- The swinging body of a sack-loading robot; it carries the arm. 60 a year.
- Datum: swing axis and deck; x forward, left and right as seen from the front.
- Swing reducer below: flange 456 across, top at 250, body 386, sixteen M12 on 424. Above it a gear drive in grease reaches 162 from the axis, up to 290.
- Swing motor: 130 from the axis, 100 behind it and 83 to the left, face at 332, spigot 114.3, four M12 on 200. Under it a 90 mm seal, 310 to 320 up, runs on the pinion's neck and keeps the grease in.
- Shoulder axis: x 200, 650 up. A reducer enters from each side: body 284, flange 325 seated 198 from the middle, sixteen M12 on 304. The arm moves between their output faces, 296 apart.
- Levelling-rod stud, 30 across: x -72, 777 up, face 278 to the right, 8 kN.
- A 60 mm cable tube rises on the swing axis. In the floor a 90 mm bearing, 294 to 304 up, holds the centre gear, and an 80 mm seal above it runs on the tube.
- Motor cables leave by a 40 mm hole in each cheek, x 215, 410 up. On the floor: harness bracket, two M6 at x 10 and 35, 80 to the right; grease outlet, M8 at x -110, 85 to the right.
- A hanging stop pin of 45, at x 265, takes 65 kN. Its strap has two M8, 96 apart.
- Stop pads for the arm: two at x 334, 538 up, each on two M6 32 apart, and two at x 300, 490 up, on one M8 each, all 80 from the middle; one at x 342, 541 up, 132 to the right, on one M8.
- Each shoulder drive peaks at 12 kN m.

Three reducers and a motor must stay in line on one body, so I make it one piece: two cheeks on a round floor, sand-cast in iron on its side with two cores. Iron is stiff and damps well, and the pattern pays at 60 a year.

The cheeks are 85 deep round the shoulder reducers, whose flanges are sunk in and leave 43 for the screws, and about 45 thick below, where the core is wider. At 12 kN m each of the sixteen screws passes 12,000 / 0.152 / 16 = 4.9 kN by friction.

The right cheek grows up and back to carry the levelling stud on a boss. A front apron joins the cheeks. Behind it a sill 70 high ties them again and holds the stop pin in a through bore.

The second core forms the gear room, bored to 340, which leaves 8 beyond the gears. Reducer seats are milled and their pilots bored. Ledges inside the apron carry the arm's stop pads.

The part in build123d (millimetres):

```python
"""Turret: x forward, y up from the deck, z to the left. J1 is the swing axis, J2 and J3 are the shoulder drives."""

import math
from collections import namedtuple
from build123d import *

X, Y, Z = Vector(1, 0, 0), Vector(0, 1, 0), Vector(0, 0, 1)
SIDES = (1, -1)
Seat = namedtuple("Seat", "at out face steps", defaults=((),))  # a milled face of that diameter with its bores (d, depth)
Holes = namedtuple("Holes", "points out d depth kind", defaults=("clear",))  # kind: clear, sunk (for a countersunk screw of size d), ream, dowel (reamed, blind), tap (through) or blind (tapped)
Taper = namedtuple("Taper", "name bore od width cone cup roller rollers land seal nut_d nut eye shank screw")
Plug = namedtuple("Plug", "name thread pitch reach d length")  # a round connector
Servo = namedtuple("Servo", "side corner flange length cap_d cap spigot pcd screw shaft reach key end_screw power")


def polar(r, angle):
    return (r * math.cos(math.radians(angle)), r * math.sin(math.radians(angle)))


def spot(at, out=Z, along=None):
    """The place at a point whose z looks along out."""
    return Location(Plane(at, x_dir=along or (Y if abs(out.X) > 0.9 else X), z_dir=out))


def around(at, out, pcd, count, start=0):
    return [(spot(at, out) * Pos(polar(pcd / 2, start + 360 * k / count))).position for k in range(count)]


SHOULDER = (200, 650)  # J2 and J3, out from J1 and up from the deck
LOWER_ARM = 1150
REAR_PIN = polar(300, 155)
J2_RANGE = (-40, 85)
DRAFT = 1.2
STOCK = 4
LEAD_IN = 0.8
P7 = 0.04
H7 = 0.02
PITCH = {3: 0.5, 4: 0.7, 5: 0.8, 6: 1, 8: 1.25, 10: 1.5, 12: 1.75, 16: 2, 20: 2.5}
CLEAR = {3: 3.4, 4: 4.5, 5: 5.5, 6: 6.6, 8: 9, 10: 11, 12: 13.5, 16: 17.5, 20: 22}
CAP_HEAD = {3: (5.5, 2.5), 4: (7, 3), 5: (8.5, 4), 6: (10, 5), 8: (13, 6), 10: (16, 8), 12: (18, 10), 16: (24, 14), 20: (30, 17)}  # ISO 4762: head, key
SUNK_HEAD = 2.24
TAP_RUNOUT, DRILL_POINT = 3, 0.3  # pitches drilled past a blind thread; the point's height in diameters
SMALL = Taper("30206", 30, 62, 17.25, 16, 14, 7.6, 17, land=40, seal=7, nut_d=45, nut=7, eye=27, shank=22, screw=12)
EYE_GAP = 2
REAR_ROD_Z = -307
M40 = Plug("Power plug", 40, 1.5, 18, 46, 70)
BIG_SERVO = Servo(180, 232, 18, 250, 140, 50, 114.3, 200, 12, 35, 55, (10, 3.3), 8, M40)
CARRIER_Z = 148  # output faces of the shoulder reducers
RV_BODY, RV_FLANGE_D, RV_FLANGE, RV_PCD, RV_SCREWS = 284, 325, (50, 80), 304, 16  # levels count from the output face
SWING_BODY, SWING_FLANGE_D, SWING_FLANGE, SWING_PCD, SWING_SCREWS = 386, 456, (222, 250), 424, 16
GEAR_MODULE = 2
PINION_TEETH = 30
WHEEL_TEETH = 100
GEAR_ROOM_D = 340
GEAR_ROOM_TOP = 294
SUN_BEARING, TUBE_SEAL, PINION_SEAL = (70, 90, 10), (60, 80, 8), (70, 90, 10)  # 6814; the pinion's teeth pass through its seal
SWING_MOTOR_ANGLE, SWING_MOTOR_Z = 219.6, 332  # on a tooth of the wheel
SWING_MOTOR = polar(GEAR_MODULE * (PINION_TEETH + WHEEL_TEETH) / 2, SWING_MOTOR_ANGLE)
SWING_STOP = 265
STOP_PIN_D = 45
STOP_SILL = (210, 306, 376)
KEEPER_SCREWS = 96
CHEEK_IN, CHEEK_OUT, CHEEK_R, TURRET_FLOOR, TURRET_RING_D, APRON_IN, APRON_TOP = 155, 240, 178, 326, 480, 308, 482
LEVEL_PIN = (SHOULDER[0] + REAR_PIN[0], SHOULDER[1] + REAR_PIN[1])
CHEEK_FRONT = [(346, 306, 0, 30), (*SHOULDER, CHEEK_R)]
LUG_CHEEK = [*CHEEK_FRONT, (40, 775, 0, 60), (*LEVEL_PIN, 54), (-52, 680, 0, 120), (-40, 470, 0, 600), (-62, 306, 0, 24)]
PLAIN_CHEEK = [*CHEEK_FRONT, (30, 306, 0, 24)]
CHEEK_RECESS, RECESS_FRONT = 195, [(298, 334, 0, 24), (298, 462, 0, 20), (326, 498, 16), (*SHOULDER, -CHEEK_R)]
PLAIN_RECESS, LUG_RECESS = [*RECESS_FRONT, (68, 500, 16), (52, 334, 0, 24)], [*RECESS_FRONT, (22, 742, 18), (-18, 334, 0, 24)]
APRON_WINDOW, CHEEK_CABLE = (402, 130, 40), (215, 410)  # height, width and opening; the cables' hole
STOP_PIN_BORE = Holes([(SWING_STOP, STOP_SILL[1], 0)], -Y, STOP_PIN_D, STOP_SILL[2] - STOP_SILL[1])
KEEPER_HOLES = Holes([(SWING_STOP, STOP_SILL[2], s * KEEPER_SCREWS / 2) for s in SIDES], Y, 8, 16, "blind")
RING_LUG, RING_LUG_LEVEL = (44, 32, 14), 284  # at both sides and behind: width, height, and how far it stands out
SWING_MOTOR_AT = (SWING_MOTOR[0], SWING_MOTOR_Z, -SWING_MOTOR[1])
SWING_MOTOR_BOLTS = around(SWING_MOTOR_AT, Y, BIG_SERVO.pcd, 4, SWING_MOTOR_ANGLE + 45)
SWING_VENT = (-110, TURRET_FLOOR - 6, -85)  # J1's grease outlet
HARNESS_FOOT, HARNESS_FOOT_D, HARNESS_FOOT_SCREWS = (10, TURRET_FLOOR - 2, -80), 86, 25  # the spot face that the harness bracket stands on
HARNESS_FOOT_HOLES = Holes([Vector(HARNESS_FOOT) + X * x for x in (0, HARNESS_FOOT_SCREWS)], Y, 6, 14, "blind")
LOWER_HUB = 130
LOWER_OUTLINE = [(0, 0, LOWER_HUB), (190, -82, 0, 200), (860, -66, 0, 2000), (LOWER_ARM, 0, 76), (860, 66, 0, 2000), (190, 82, 0, 200)]
CRANK_WEB = (-150, -114)
OVERRUN = 2
STOP_PAD = (50, 20)
PAD_STUD = (8, 12)
STOP_Z = 80
STOP_REACH = 100
ARM_PAD_REACH = 91
ARM_PAD_SCREWS = 32
FLANK = math.degrees(math.atan2(*LOWER_OUTLINE[1][1::-1]) - math.acos(LOWER_HUB / math.hypot(*LOWER_OUTLINE[1][:2])))  # where the hub's front flank looks
LEDGE_ANGLE, LEDGE_OUT, LEDGE_BACK, LEDGE_FOOT, HEEL_DROP = 90 - J2_RANGE[1] - OVERRUN + FLANK, LOWER_HUB + STOP_PAD[1] - 1, 100, 192, 160  # from the shoulder's axis
LEDGE = Pos(SHOULDER) * Rot(0, 0, LEDGE_ANGLE) * Pos(LEDGE_OUT, STOP_REACH)
ARM_PADS = [LEDGE * spot((0, ARM_PAD_REACH - STOP_REACH, s * STOP_Z), -X) for s in SIDES]
ARM_PAD_HOLES = Holes([(pad * Pos(s * ARM_PAD_SCREWS / 2, 0)).position for pad in ARM_PADS for s in SIDES], Vector(polar(-1, LEDGE_ANGLE)), 6, 14, "blind")
TOE_PAD = Holes([(LEDGE * Pos(0, 0, sum(CRANK_WEB) / 2)).position], ARM_PAD_HOLES.out, PAD_STUD[0], 16, "blind")
HEEL_PADS = Holes([(SHOULDER[0] + LEDGE_BACK, SHOULDER[1] - HEEL_DROP, s * STOP_Z) for s in SIDES], -X, PAD_STUD[0], 16, "blind")
SEAL_DEPTH = 22
Stud = namedtuple("Stud", "at out size thick screw")  # the bracket's face, its thickness and the screw's length
LEVEL_STUD = Stud((*LEVEL_PIN, REAR_ROD_Z + SMALL.eye + EYE_GAP), -Z, SMALL, 64, 60)


def stud_head(stud):
    """How far behind the bracket's face the stud's screw bears."""
    return stud.size.shank + stud.screw - round(1.6 * stud.size.screw)


def stud_seats(stud, face):
    back, head = Vector(stud.at) - stud.out * stud.thick, CAP_HEAD[stud.size.screw][0]
    return [Seat(stud.at, stud.out, face, [(stud.size.bore, stud.size.shank + 1)]), Seat(back, -stud.out, head + 12, [(head + 6, stud.thick - stud_head(stud))])]


def stud_hole(stud):
    return Holes([Vector(stud.at) - stud.out * stud_head(stud)], -stud.out, CLEAR[stud.size.screw], stud_head(stud) - stud.size.shank - 1)


TURRET_SEATS = [Seat((0, SWING_FLANGE[1], 0), -Y, SWING_FLANGE_D + 3, [(SWING_BODY + H7, 12), (GEAR_ROOM_D, GEAR_ROOM_TOP - SWING_FLANGE[1]), (SUN_BEARING[1] - P7 / 2, 54), (TUBE_SEAL[1], 63), (TUBE_SEAL[0] + 4, 82)]),
                Seat(SWING_MOTOR_AT, Y, 146, [(BIG_SERVO.spigot, 6), (PINION_SEAL[1], SEAL_DEPTH), (PINION_SEAL[0] + 6, 40)]), *[Seat(p, Y, 38) for p in SWING_MOTOR_BOLTS],
                Seat(SWING_VENT, Y, 30), Seat(HARNESS_FOOT, Y, HARNESS_FOOT_D),
                *[Seat((*SHOULDER, s * (CHEEK_OUT - 2)), Z * s, RV_FLANGE_D + 7, [(RV_FLANGE_D + 3, CHEEK_OUT - 2 - CARRIER_Z - RV_FLANGE[0]), (RV_BODY + H7, 86)]) for s in SIDES],
                *[Seat((*CHEEK_CABLE, s * (CHEEK_OUT - 2)), Z * s, 50, [(40, CHEEK_OUT - CHEEK_RECESS)]) for s in SIDES], stud_seats(LEVEL_STUD, 86)[0]]
TURRET_HOLES = [Holes(around((0, SWING_FLANGE[1], 0), -Y, SWING_PCD, SWING_SCREWS, 11.25), -Y, 12, 26, "blind"), Holes(SWING_MOTOR_BOLTS, Y, 12, 22, "blind"),
                ARM_PAD_HOLES, TOE_PAD, HEEL_PADS, KEEPER_HOLES, HARNESS_FOOT_HOLES, Holes([SWING_VENT], Y, 8, SWING_VENT[1] - GEAR_ROOM_TOP, "tap"), stud_hole(LEVEL_STUD),
                *[Holes(around((*SHOULDER, s * (CARRIER_Z + RV_FLANGE[0])), Z * s, RV_PCD, RV_SCREWS, 11.25), Z * s, 12, 26, "blind") for s in SIDES]]


def outline(marks):
    """A face wrapped anticlockwise round circles (x, y, r) and through rounded corners (x, y, 0, r)."""
    runs = []
    for a, b in zip(marks, [*marks[1:], marks[0]]):
        normal = math.degrees(math.atan2(b[1] - a[1], b[0] - a[0]) - math.acos((a[2] - b[2]) / math.dist(a[:2], b[:2])))
        runs.append([Vector(m[:2]) + Vector(polar(m[2], normal)) for m in (a, b)])
    with BuildSketch() as face:
        with BuildLine():
            for (start, end), (onward, _) in zip(runs, [*runs[1:], runs[0]]):
                Line(start, end)
                if (onward - end).length > 1e-6:
                    TangentArc(end, onward, tangent=end - start)
        make_face()
        for mark in marks:
            if len(mark) == 4:
                fillet(face.vertices().sort_by_distance((*mark[:2], 0))[0], mark[3])
    return face.sketch.face()


def disc(d, at=(0, 0)):
    with BuildSketch() as face:
        with Locations(at):
            Circle(d / 2)
    return face.sketch.face()


def oblong(x0, x1, y0, y1, r):
    return outline([(x0, y0, 0, r), (x1, y0, 0, r), (x1, y1, 0, r), (x0, y1, 0, r)])


def drafted(face, z0, z1, edge=0, parting=0, draft=DRAFT):
    """The face drawn from the parting down to z0 and up to z1, with draft and rounded outer edges."""
    halves = []
    for level in (z0, z1):
        if level != parting:
            with BuildPart() as half:
                extrude(face, abs(level - parting), dir=Z, taper=draft)
                if edge:
                    fillet(half.faces().sort_by(Axis.Z)[-1].edges(), edge)
                if level < parting:
                    mirror(about=Plane.XY, mode=Mode.REPLACE)
            halves.append(half.part)
    with BuildPart() as whole:
        with Locations((0, 0, parting)):
            add(halves)
    return whole.part


def revolved(points):
    with BuildPart() as part:
        with BuildSketch(Plane.XZ):
            with BuildLine():
                Polyline(*points, close=True)
            make_face()
        revolve(axis=Axis.Z)
    return part.part


def block(x0, x1, y0, y1, z0, z1, r=0):
    with BuildPart() as part:
        with Locations(((x0 + x1) / 2, (y0 + y1) / 2, (z0 + z1) / 2)):
            Box(abs(x1 - x0), abs(y1 - y0), abs(z1 - z0))
        if r:
            fillet(part.edges().filter_by(Axis.Z), r)
    return part.part


def seat_cutter(seat):
    top = max([seat.face, *(d + 2 * LEAD_IN for d, _ in seat.steps)]) / 2
    points, level = [(0, 3 * STOCK), (top, 3 * STOCK), (top, 0)], 0
    for d, depth in seat.steps:
        points += [(d / 2 + LEAD_IN, level), (d / 2, level - LEAD_IN), (d / 2, -depth)]
        level = -depth
    return revolved(list(dict.fromkeys([*points, (0, level)])))


def hole_cutter(holes):
    r = holes.d / 2
    if holes.kind == "sunk":
        head, r = SUNK_HEAD * r, CLEAR[holes.d] / 2
        return revolved([(0, 1), (head + 1, 1), (r, r - head), (r, -holes.depth - 1), (0, -holes.depth - 1)])
    if holes.kind == "blind":
        core, bottom = r - PITCH[holes.d] / 2, -holes.depth - TAP_RUNOUT * PITCH[holes.d]
        return revolved([(0, 1), (r, 1), (r, -holes.depth), (core, -holes.depth), (core, bottom), (0, bottom - 2 * core * DRILL_POINT)])
    return revolved([(0, 1), (r, 1), (r, -holes.depth - 1), (0, -holes.depth - 1 - holes.d * DRILL_POINT)])


def mill(seats):
    """Cuts faces and bores into the piece that is being built."""
    add([spot(seat.at, seat.out) * seat_cutter(seat) for seat in seats], mode=Mode.SUBTRACT)


def drill(*patterns):
    """Cuts patterns of holes into the piece that is being built."""
    for holes in patterns:
        cutter = hole_cutter(holes)
        with Locations(*[spot(p, holes.out) for p in holes.points]):
            add(cutter, mode=Mode.SUBTRACT)


def turret_casting():
    with BuildPart() as turret:
        add(drafted(outline(LUG_CHEEK), -CHEEK_OUT, 0, 7))
        add(drafted(outline(PLAIN_CHEEK), 0, CHEEK_OUT, 7))
        add(drafted(disc(80, LEVEL_PIN), LEVEL_STUD.at[2] - STOCK, 5 - CHEEK_OUT, parting=5 - CHEEK_OUT, draft=4))
        r, low = TURRET_RING_D / 2, SWING_FLANGE[1]
        with Locations(spot((0, 0, 0), Y)):
            add(revolved([(0, low - 2), (r - 18, low - 2), (r - 2, low + 4), (r - 2, TURRET_FLOOR - 16), (r - 12, TURRET_FLOOR - 6), (0, TURRET_FLOOR - 0.5)]))
        add(turret_bosses())
        half, levels, out = RING_LUG[0] / 2, [RING_LUG_LEVEL - s * RING_LUG[1] / 2 for s in SIDES], r + RING_LUG[2]
        add([drafted(oblong(-half - 5, half + 5, levels[0] - 5, levels[1] + 5, 11), -out, out, 4), drafted(oblong(-out, 20 - r, *levels, 6), -half, half, 4)])
    return turret.part


def turret_bosses():
    """The seat of the J1 motor, which the main core forms."""
    return [spot(p, Y) * drafted(disc(d), -20, STOCK, parting=-20, draft=4) for p, d in [(SWING_MOTOR_AT, 142), *[(p, 34) for p in SWING_MOTOR_BOLTS]]]


def stop_ledges():
    """The seats of the shoulder's stop pads, at both ends of the apron."""
    back, foot = SHOULDER[0] + LEDGE_BACK, SHOULDER[1] - LEDGE_FOOT
    with BuildPart() as ledges:
        with BuildSketch(Plane.XY.offset(STOP_Z - STOP_PAD[0] / 2 - 2)):
            add(oblong(back, back + 100, foot, SHOULDER[1], 6))
            with Locations(LEDGE):
                Rectangle(200, 300, align=(Align.MAX, Align.CENTER), mode=Mode.SUBTRACT)
        extrude(amount=CHEEK_RECESS - STOP_Z + STOP_PAD[0] / 2 + 3)
        mirror(about=Plane.XY)
    return ledges.part


def stop_sill():
    """It ties both cheeks together behind the apron, and holds J1's stop pin."""
    back, under, top = STOP_SILL
    return block(back, APRON_IN + 30, under, top, -CHEEK_RECESS - 1, CHEEK_RECESS + 1, 8)


def turret_cores():
    height, width, opening = APRON_WINDOW
    room = [(-170, TURRET_FLOOR, 0, 20), (APRON_IN, TURRET_FLOOR, 0, 24), (APRON_IN, APRON_TOP, 0, 6), (440, APRON_TOP, 0, 20), (440, 890, 0, 20), (-170, 890, 0, 20)]
    with BuildPart() as main:
        add(drafted(outline(room), -CHEEK_IN, CHEEK_IN, 10))
        add(drafted(oblong(APRON_IN - 30, 420, height - opening / 2, height + opening / 2, 14), -width / 2, width / 2, 10))
        add(drafted(disc(RV_BODY - 2 * STOCK, SHOULDER), -CHEEK_OUT, CHEEK_OUT))
        with Locations([spot((*SHOULDER, s * (CARRIER_Z + RV_FLANGE[0] + 3)), Z * s) for s in SIDES]):
            add(drafted(disc(RV_FLANGE_D - 3), 0, 80))
        add([drafted(outline(PLAIN_RECESS), 0, CHEEK_RECESS, 10), drafted(outline(LUG_RECESS), -CHEEK_RECESS, 0, 5)])
        add(drafted(disc(52, LEVEL_PIN), LEVEL_STUD.at[2] + stud_head(LEVEL_STUD), 0, 5))  # a well for the stud's screw
        add([*turret_bosses(), stop_ledges(), stop_sill()], mode=Mode.SUBTRACT)
    with BuildPart() as gear_room:
        with Locations(spot((0, 0, 0), Y)):
            r, wall, low = TURRET_RING_D / 2 - 18, GEAR_ROOM_D / 2 - STOCK, SWING_FLANGE[1] - 2
            add(revolved([(0, low - 40), (r - 14, low - 24), (r, low), (wall, low), (wall, GEAR_ROOM_TOP - 2), (0, GEAR_ROOM_TOP - 2)]))
    return [main.part, gear_room.part]


with BuildPart() as turret:
    add(turret_casting())
    add(turret_cores(), mode=Mode.SUBTRACT)
    mill(TURRET_SEATS)
    drill(STOP_PIN_BORE, *TURRET_HOLES)

result = turret.part
```
